- Upright wall in a desk case, between the kneehole and the right-hand drawers.
- Datum: desk's rear plane (y, forward) and case underside (z, up). Desk top glued on at z 292.
- Front top rail: y 511 to 555, z 274 to 292; dowels from below at y 523 and 543.
- Rear rails: y 0 to 25, z 0 to 52 and 240 to 292; dowels at z 11, 27, 265 and 281. Between them the back's front face is at y 9.
- Drawer-side rail: y 511 to 555, z 0 to 30; dowels at y 546, z 20 and y 520, z 9.
- Slides on the drawer side at z 91.5 and 212.5: screws at y 148, 308, 468. Slide on the kneehole side at z 212.5: screws at y 180, 340, 500. Screws are 3.5 mm and enter 14.8 mm.
- Dowels 8 x 30 mm, 12 mm in a face. Drawer load about 120 N.
- Painted; 3,000 a year.

The wall needs a flat, stable panel with many accurately placed holes, which suits MDF on a CNC router. Stock 18 mm board takes the 14.8 mm screws without their tips showing. An 8 mm dowel in its edge has 5 mm of board on each side.

The blank is 546 x 292 mm, from the front of the rails back to the desk's back panel. Three notches let the rails in. The cutter leaves 6 mm radii in their inner corners, so each notch runs 6 mm past its square-edged rail.

Edge holes are 19 mm deep and face holes 13 mm, which leaves 2 mm beyond a 30 mm dowel.

The upper slides sit back to back. Their screw rows are 32 mm apart, so the screws miss each other, and those six pilots are drilled right through from one side. The lower slide's three pilots stop at 15.5 mm to keep the kneehole face whole.

The part in CadQuery (millimetres):

```python
"""Right kneehole wall.

The desk's rear plane is y = 0 and forward is -Y, so the brief's y values are negative here.
z is from the case underside; the drawer side faces +X.
"""

import cadquery as cq

DESK_H = 762
THICK = 22
BOARD = 18
BACK_T = 9
GAP = 2  # round the drawer fronts
DOWEL_IN_FACE, DOWEL_IN_END = (8, 13), (8, 19)  # diameter and depth for 8 x 30 dowels
PILOT = (2.5, 15.5)
CASE_Z = 452
POST = 50
SET_IN = 3
CASE_H = DESK_H - BOARD - CASE_Z
FRONT_Y = -533
POST_DOWEL = 13  # from the drawer-side rail's middle to each of its dowels
RAIL_W, STACK_RAIL_H = POST - 2 * SET_IN, 30
STACK_DOWELS = (-POST_DOWEL, 20), (POST_DOWEL, 9)  # y from the rail's middle, and z
FACE_Y = FRONT_Y - RAIL_W / 2
RAIL_DOWEL_Y = 10
REAR_T, REAR_H = 25, 52
REAR_DOWELS = (11, 27)
NOTCH_R = 6
SLIDE_HOLES = (65, 225, 385)
SECOND_HOLES = (33, 193, 353)
STACK_FRONT_H = 119
LOWER_Z = STACK_RAIL_H + GAP + STACK_FRONT_H / 2
UPPER_Z = LOWER_Z + STACK_FRONT_H + GAP
DRAWER_Y = FACE_Y + THICK
SLIDE_Y, CENTRE_SLIDE_Y = (tuple(DRAWER_Y + y for y in row) for row in (SLIDE_HOLES, SECOND_HOLES))

NOTCH_Y = FACE_Y + RAIL_W + NOTCH_R
NOTCH_H = REAR_H + NOTCH_R

# y and z, with the notches for the top front rail and the two rear rails
OUTLINE = [
    (FACE_Y, 0),
    (-REAR_T, 0),
    (-REAR_T, NOTCH_H),
    (-BACK_T, NOTCH_H),
    (-BACK_T, CASE_H - NOTCH_H),
    (-REAR_T, CASE_H - NOTCH_H),
    (-REAR_T, CASE_H),
    (NOTCH_Y, CASE_H),
    (NOTCH_Y, CASE_H - BOARD),
    (FACE_Y, CASE_H - BOARD),
]

# the notches' inner corners
INNER_CORNERS = cq.selectors.BoxSelector(
    (-BOARD, FACE_Y + 1, 1), (BOARD, -REAR_T + 1, CASE_H - 1)
)

rear_face = cq.Workplane("ZX", origin=(0, -REAR_T, 0))
rail_seat = cq.Workplane("XY", origin=(0, 0, CASE_H - BOARD))
right_face = cq.Workplane("YZ", origin=(BOARD / 2, 0, 0))

wall = (
    cq.Workplane("YZ")
    .polyline(OUTLINE)
    .close()
    .extrude(BOARD / 2, both=True)
    .edges("|X")
    .edges(INNER_CORNERS)
    .fillet(NOTCH_R)
)

wall = (
    wall.copyWorkplane(rear_face)
    .pushPoints([(z, 0) for d in REAR_DOWELS for z in (d, CASE_H - d)])
    .hole(*DOWEL_IN_END)
    .copyWorkplane(rail_seat)
    .pushPoints([(0, FRONT_Y - RAIL_DOWEL_Y), (0, FRONT_Y + RAIL_DOWEL_Y)])
    .hole(*DOWEL_IN_END)
    .copyWorkplane(right_face)
    .pushPoints([(FRONT_Y + y, z) for y, z in STACK_DOWELS])
    .hole(*DOWEL_IN_FACE)
    .copyWorkplane(right_face)
    .pushPoints([(y, LOWER_Z) for y in SLIDE_Y])
    .hole(*PILOT)
    .copyWorkplane(right_face)
    .pushPoints([(y, UPPER_Z) for y in SLIDE_Y + CENTRE_SLIDE_Y])
    .hole(PILOT[0])  # a slide on each face
)

result = wall
```
